Top cover for a classroom robot car. Pupils should see the electronics through it, and they lift the 190 g car by it. Origin midway between the wheels, y to the rear; heights from the cover's underside.

- Four posts with M2 threads, at (±32, -39.2) and (±42, 27.5).
- A display board hangs under the cover, centred at (0, -6.4), with M2.5 threads at ±14.5 and ±13 from there. Its panel, 31 x 17.6 mm and 1.7 thick, lies on top of the board, 0.5 mm off centre in x, and must be in plain view.
- Tyres, 43 mm across, fill x = 33.5 to 52.5 on both sides and stand 5.5 mm higher than the underside.
- An ultrasonic module rises through this level: x = ±22.8, y = -60.4 to -42.9. It should unplug upward with the cover on.

The round chassis below is 108 mm across. 4,000 a year.

To be seen through and cut flat, it is clear acrylic sheet, laser cut; a flat plate at 4,000 a year doesn't need a mould. At 2 mm the sheet is just thicker than the panel, so the glass sits in its window 0.3 mm below the surface.

The window is 33.4 x 19 mm, at least 0.7 mm clear of the panel all round. It leaves 2.1 mm of sheet beside the 2.7 mm display holes.

The outline follows the 108 mm chassis, but ends at y = 52.7 at the rear. Notches to x = 30.3 pass the tyres with 3.2 mm to spare. In front an open bay, 48.6 mm wide at its back edge and flaring forward, ends at y = -38.6, 4.3 mm behind the module's pins, so the module lifts straight out.

Acrylic cracks from sharp inner corners, so the notches have 8 mm radii and the bay 6 mm; the window's 0.5 mm corners remain the weak points. Four 2.2 mm holes take the post screws.

The model, in build123d:

```python
"""Cover."""

from math import radians, sqrt, tan
from build123d import *

SIDES = (-1, 1)  # right, left
CHASSIS_D = 108
NOTCH_Y = 24.5
NOTCH_R = 8
TIP_R = 0.5
M2_HOLE = 2.2
M25_HOLE = 2.7
POSTS = [(side * x, y) for x, y in ((32, -39.2), (42, 27.5)) for side in SIDES]
COVER_T, COVER_NOTCH_X, COVER_REAR_Y = 2, 30.3, 52.7
BAY_Y, BAY_X, BAY_ANGLE, BAY_INNER_R, BAY_OUTER_R = -38.6, 24.3, 49, 6, 4
WINDOW_L, WINDOW_W, WINDOW_R = 33.4, 19, 0.5
DISPLAY_Y = -6.4
DISPLAY_HOLES = [(a * 14.5, b * 13) for b in SIDES for a in SIDES]


def notched(outline, notch_x):
    """A round deck less its two wheel notches, with the four tips blunted."""
    with BuildSketch() as deck:
        add(outline)
        with Locations([(side * (notch_x + CHASSIS_D / 2), 0) for side in SIDES]):
            RectangleRounded(CHASSIS_D, 2 * NOTCH_Y, NOTCH_R, mode=Mode.SUBTRACT)
        fillet([v for v in deck.vertices() if abs(v.X) > notch_x + NOTCH_R + 1], TIP_R)
    return deck.sketch


r = CHASSIS_D / 2
tip_x = sqrt(r ** 2 - NOTCH_Y ** 2)
bay_x = BAY_X + (r + BAY_Y) / tan(radians(BAY_ANGLE))
with BuildSketch() as disc:
    with BuildLine():
        ThreePointArc((-tip_x, NOTCH_Y), (0, -r), (tip_x, NOTCH_Y))
        ThreePointArc((tip_x, NOTCH_Y), (0, COVER_REAR_Y), (-tip_x, NOTCH_Y))
    make_face()
outline = notched(disc.sketch, COVER_NOTCH_X)
with BuildPart() as cover:
    with BuildSketch() as plate:
        add(outline)
        # The bay that clears the ultrasonic module
        Polygon((-BAY_X, BAY_Y), (-bay_x, -r), (bay_x, -r), (BAY_X, BAY_Y), align=None, mode=Mode.SUBTRACT)
        fillet(plate.vertices().group_by(Axis.Y)[0], BAY_OUTER_R)
        fillet([v for v in plate.vertices() if abs(v.Y - BAY_Y) < 0.01], BAY_INNER_R)
        with Locations(POSTS):
            Circle(M2_HOLE / 2, mode=Mode.SUBTRACT)
        with Locations((0, DISPLAY_Y)):
            RectangleRounded(WINDOW_L, WINDOW_W, WINDOW_R, mode=Mode.SUBTRACT)
            with Locations(DISPLAY_HOLES):
                Circle(M25_HOLE / 2, mode=Mode.SUBTRACT)
    extrude(amount=COVER_T)

result = cover.part
```
